Four power leads, 1.1 mm over the insulation, leave the back of a motor's connector, turn and drop into the winding space. On the way they pass sharp aluminium and the edge of the iron stack, at 230 V and near 90 °C. Protect them; 3,000 motors a year.

Heights are in mm below the pad's top face. The pocket is round, 19.5 across and 7.5 deep. A slot, 5.2 x 9.2, long side across the motor, is cut beside it from the top right through into the housing's bore, which it meets 9.0 to 9.5 down. The slot's centre is 7.8 behind the pocket's. The connector's back, 16.9 across, reaches 3.9 down into the pocket, and its flat gasket, bore 17.2, closes the top. Nothing may reach further than 9.7 down, or it meets the coils' insulator.

Tape or sleeving would depend on the fitter, so I line the whole way with one moulding in PBT with 30% glass, grade V0, which stands the heat and resists flame.

A cup fills the pocket and a flat spout goes down the slot. The spout ends 9.5 mm down, level with the deepest edge of the housing, so the leads bend over plastic. It takes them four abreast: they need 4.7 mm, and it is about 6.9 wide inside at its end. Two rows would need a deeper pocket.

The wall is 0.85 mm throughout. That leaves nearly 0.3 mm round the connector's back. Everything drafts 1 degree from the open rim, so it leaves the tool without slides. The spout's inner mouth is rounded 0.6 where the leads turn in. The spout also keys the cup in its slot, and the gasket shuts it in, so it needs no fastening.

CAD program (CadQuery, mm):

```python
"""Lead bushing. It lines the pocket under the power receptacle, and its spout takes the leads past the edges of housing and stack."""

import math
import cadquery as cq

BODY = 55
FRONT_BEARING, FRONT_BEARING_AT = (10, 26, 8), 3  # 6000
KEEPER_T = 2
KEEPER_AT = FRONT_BEARING_AT + FRONT_BEARING[2]
SHEETS = 120
SHEET_T = 0.35
LINER_T = 0.25
LINER_OUT = 2.25
COIL_BUILD = 2.3
WINDING_SHIELD_T, END_TURN_AIR = 0.5, 0.5  # in front of the coils' end turns
STACK = SHEETS * SHEET_T
SADDLE_H = LINER_OUT + LINER_T
STACK_AT = KEEPER_AT + KEEPER_T + WINDING_SHIELD_T + END_TURN_AIR + COIL_BUILD + SADDLE_H
STACK_END = STACK_AT + STACK
POWER_AT = 55.5
PAD_H = 6
POCKET_D = 19.5
POCKET_FLOOR = 26
SPOUT_D = 4.9
SPOUT_STRAIGHT = 4
SPOUT_LONG = 2
BUSHING_WALL, BUSHING_PLAY, BUSHING_DRAFT, SPOUT_ROOT_R, SPOUT_LIP_R = 0.85, 0.2, 1, 0.25, 0.6
SPOUT_AT = STACK_END + 2.5
SPOUT_OFFSET = POWER_AT - SPOUT_AT
PAD_TOP = BODY / 2 + PAD_H


def bushing_body(inset=0):
    """Cup and spout of the lead bushing, rim down; with an inset, the room inside them."""
    deep, lean = PAD_TOP - POCKET_FLOOR, math.tan(math.radians(BUSHING_DRAFT))
    cup = (POCKET_D - BUSHING_PLAY) / 2 - inset
    high = deep + SPOUT_LONG
    root = SPOUT_D / 2 - inset
    tip = root - high * lean
    spout_end = cq.Workplane(obj=cq.Solid.makeCone(root, tip, high, angleDegrees=180)).translate(
        (0, SPOUT_STRAIGHT / 2, 0)
    )
    spout = (
        cq.Workplane("XZ")
        .polyline([(-root, 0), (root, 0), (tip, high), (-tip, high)])
        .close()
        .extrude(SPOUT_STRAIGHT / 2, both=True)
        .union(spout_end)
        .union(spout_end.rotate((0, 0, 0), (0, 0, 1), 180))
        .translate((SPOUT_OFFSET, 0, 0))
    )
    body = (
        cq.Workplane(obj=cq.Solid.makeCone(cup, cup - (deep - inset) * lean, deep - inset))
        .faces(">Z")
        .edges()
        .fillet(BUSHING_WALL + 0.3 - inset)
        .union(spout)
    )
    floor = body.faces("|Z").faces(">Z[-2]")
    # the short edges of the floor are those around the spout
    return (
        floor.edges()
        .filter(lambda e: e.Length() < SPOUT_D)
        .fillet(SPOUT_LIP_R if inset else SPOUT_ROOT_R)
    )


bushing = bushing_body().cut(bushing_body(BUSHING_WALL))

result = bushing
```
